Four of these form the square floor frame under a column robot.

- The frame measures 900 mm square outside and stands on concrete, with shims under its anchor feet where the floor is uneven.
- A steel deck, 860 mm square, is welded on top with its underside 50 mm above the floor.
- The deck has open M16 holes centred 325 mm from the frame's middle. They must stay free underneath.
- Anchor feet 90 mm wide and 42 mm high are welded to the outer face, 320 mm either side of the beam's middle.
- On two of the beams, cross members 100 mm wide meet the inner face, 150 mm either side of the middle.
- One beam carries up to 8 kN downward from weight and tilting.
- The hall is dusty. No open ends.
- 240 a year.

On shimmed feet the beam can span the 640 mm between them. 8 kN in its middle then bends it with 1280 N m, which is little. What it needs is width for the deck and flat faces for welding. I take S235 hollow section, 100 × 50 × 5 mm, laid flat. Its section modulus is about 21 cm³, so the stress is 61 N/mm², a quarter of the yield strength.

Its inner face then stands 350 mm from the frame's middle, which leaves 17 mm to the edge of the deck's M16 holes. The deck rests on 80 mm of it and leaves a 20 mm ledge for the weld.

Both ends are sawn at 45°, 900 mm long outside and 700 inside. The mitres close each other, so no end caps are needed. That also seals the tube, and hot air would blow through the last seam. A 6 mm vent in the middle of the inner face lets it out. There it lies under the deck, away from falling dust, and clear of the cross members.

CAD program (CadQuery, mm):

```python
"""Floor beam, about its own middle: x runs along it, +y points out of the frame.

The frame's middle lies at y = -400, the floor at z = -25.
"""

import cadquery as cq

FRAME = 900
BEAM_W, BEAM_H, BEAM_WALL = 100, 50, 5
VENT = 6  # lets the hot air out of a welded tube


def box_tube(width, height, wall, length):
    """Rectangular hollow section along x."""
    bore = cq.Workplane("XY").box(length, width - 2 * wall, height - 2 * wall).edges("|X").fillet(wall)
    return cq.Workplane("XY").box(length, width, height).edges("|X").fillet(2 * wall).cut(bore)


# The ends are sawn at 45 degrees, the long side out
middle = (FRAME - BEAM_W) / 2
mitre = (
    cq.Workplane("XY")
    .polyline([
        (-middle + BEAM_W, -BEAM_W),
        (middle - BEAM_W, -BEAM_W),
        (middle + BEAM_W, BEAM_W),
        (-middle - BEAM_W, BEAM_W),
    ])
    .close()
    .extrude(BEAM_H, both=True)
)

vent = cq.Workplane("XZ", origin=(0, -BEAM_W / 2, 0)).circle(VENT / 2).extrude(-BEAM_WALL)

beam = box_tube(BEAM_W, BEAM_H, BEAM_WALL, FRAME + 2 * BEAM_W).intersect(mitre).cut(vent)

result = beam
```
